In the drives of a small floor robot, one intermediate gear passes the motion from a 13-tooth pinion to a 46-tooth output gear, both of nylon, module 0.5 and 20° pressure angle, with profile shifts of +0.3 and −0.3. It turns on a fixed 2 mm steel pin, 13.75 mm from the pinion's axis and 14.75 mm from the output's, between two thrust faces of 4.6 mm diameter that stand 8.2 mm apart. Measured from the lower face, the driving pinion's teeth lie from 0.1 to 4.6 mm and the output gear's from 4.6 to 7.6 mm. The output takes 0.07 N m in steady running and 0.3 N m for up to a second when a wheel jams. Lubrication is one dab of grease for life; 400,000 gears are needed a year.

The centre distances settle the teeth: 2 × 13.75 / 0.5 − 13 = 42 for the wheel, and 2 × 14.75 / 0.5 − 46 = 13 for the pinion. Both are moulded in one piece of acetal, which runs well against nylon and on steel with little grease.

A 13-tooth pinion would be undercut, so it gets a shift of +0.3 and the wheel −0.3, which keeps the standard distances. The wheel's teeth are 3 mm wide and the pinion's 4.5 mm, so the output gear meshes over its full 3 mm. The web is thinned to 1.6 mm against sink marks.

The gear is 8 mm long, with 0.2 mm of end play, and its bore is 2.15 mm. The gate sits on a small lobe beside the hub, outside the thrust face, where its mark cannot rub.

Steady running puts 6 N on the pinion, about 21 MPa at the root. A jam gives 26 N and up to 90 MPa at the tooth's tip load, more than the 65 MPa or so at which acetal yields: this must be tested. Sharp corners at the tooth roots would raise the stress further, so wheel and pinion have a radius of 0.15 mm there. The gaps are over 0.5 mm wide at the root, and the mating teeth touch the flanks only above the radius.

The part in FreeCAD (millimetres):

```python
"""Third gear. z runs up from its lower end, 0.1 above the lower thrust face when the end play is shared evenly."""

import math
import FreeCAD as App
import Part
from FreeCAD import Vector

MODULE, SHIFT, BACKLASH = 0.5, 0.3, 0.1
ROOT_R = 0.15  # in the corners at the teeth's roots, against stress
PINION = 13
THIRD = 42
GEAR_L = 8
GEAR_FACE = 3
GEAR_STUB = 0.5
GEAR_GATE = 3.3  # the gate of a compound gear lies on a lobe, outside the boss that takes its thrust
PIN_D = 2
RUN = 0.15


def polar(r, angle):
    return Vector(r * math.cos(math.radians(angle)), r * math.sin(math.radians(angle)), 0)


def belt(circles):
    """The outline that runs anticlockwise round circles (x, y, r); a negative r makes a hollow bend."""
    circles = [(Vector(x, y, 0), r) for x, y, r in circles]
    runs = []
    for (a, ra), (b, rb) in zip(circles, circles[1:] + circles[:1]):
        side = math.degrees(math.atan2((b - a).y, (b - a).x) - math.acos((ra - rb) / (b - a).Length))
        runs.append((a + polar(ra, side), b + polar(rb, side), side))
    edges = []
    for (centre, r), (_, start, a0), (end, onward, a1) in zip(circles, runs[-1:] + runs, runs):
        sweep = (a1 - a0) % 360 if r > 0 else -((a0 - a1) % 360)
        edges += [Part.Arc(start, centre + polar(r, a0 + sweep / 2), end).toShape(),
                  Part.LineSegment(end, onward).toShape()]
    return Part.Face(Part.Wire(edges))


def bore(d, mouth, floor, lead=0.3):
    """A hole with a lead-in chamfer at its mouth."""
    r, way = d / 2, math.copysign(1, floor - mouth)
    axis = Vector(0, 0, way)
    cone = Part.makeCone(r + lead, r, lead, Vector(0, 0, mouth), axis)
    return cone.fuse(Part.makeCylinder(r, abs(floor - mouth) - lead, Vector(0, 0, mouth + way * lead), axis))


def teeth(z, shift, z0, z1):
    """Involute teeth of 20 degrees, the first on the x axis."""
    pitch, press = MODULE * z / 2, math.radians(20)
    base, tip, root = pitch * math.cos(press), pitch + MODULE * (1 + shift), pitch - MODULE * (1.25 - shift)
    mid = (max(base, root) + tip) / 2

    def involute(r):
        a = math.acos(min(base / r, 1))
        return math.tan(a) - a

    def half(r):
        return math.degrees((MODULE * (math.pi / 2 + 2 * shift * math.tan(press)) - BACKLASH / 2) / (2 * pitch)
                            + involute(pitch) - involute(r))

    def on(r, side, k):
        return polar(r, 360 * (k % z) / z + side * half(r))

    edges = []
    for k in range(z):
        edges += [Part.Arc(on(root, -1, k), on(mid, -1, k), on(tip, -1, k)).toShape(),
                  Part.LineSegment(on(tip, -1, k), on(tip, 1, k)).toShape(),
                  Part.Arc(on(tip, 1, k), on(mid, 1, k), on(root, 1, k)).toShape(),
                  Part.LineSegment(on(root, 1, k), on(root, -1, k + 1)).toShape()]
    height = z1 - z0
    solid = Part.Face(Part.Wire(edges)).extrude(Vector(0, 0, height))
    corners = [e for e in solid.Edges
               if abs(e.CenterOfMass.z - height / 2) < 1e-4
               and math.hypot(e.CenterOfMass.x, e.CenterOfMass.y) < mid]
    return solid.makeFillet(ROOT_R, corners).translated(Vector(0, 0, z0))


def web(gear, z, hub, low, high):
    """Thins a gear between its hub and rim."""
    rim = MODULE * z / 2 - 2.2
    for a, b in ((low - 0.1, low + 0.7), (high + 0.1, high - 0.7)):
        start, axis = Vector(0, 0, a), Vector(0, 0, math.copysign(1, b - a))
        outer = Part.makeCone(rim, rim - 0.3, abs(b - a), start, axis)
        inner = Part.makeCone(hub, hub + 0.3, abs(b - a), start, axis)
        gear = gear.cut(outer.cut(inner))
    return gear


z = THIRD

gear = belt([(0, 0, 2.5), (GEAR_GATE, 0, 0.7)]).extrude(Vector(0, 0, GEAR_STUB))
wheel = teeth(z, -SHIFT, GEAR_STUB, GEAR_STUB + GEAR_FACE)
wheel = web(wheel, z, 4.1, GEAR_STUB, GEAR_STUB + GEAR_FACE)
gear = gear.fuse(wheel)
gear = gear.fuse(teeth(PINION, SHIFT, GEAR_STUB + GEAR_FACE, GEAR_L)).removeSplitter()
gear = gear.cut(bore(PIN_D + RUN, 0, GEAR_L / 2, 0.2))
gear = gear.cut(bore(PIN_D + RUN, GEAR_L, GEAR_L / 2, 0.2))

result = gear
Part.show(result)
```
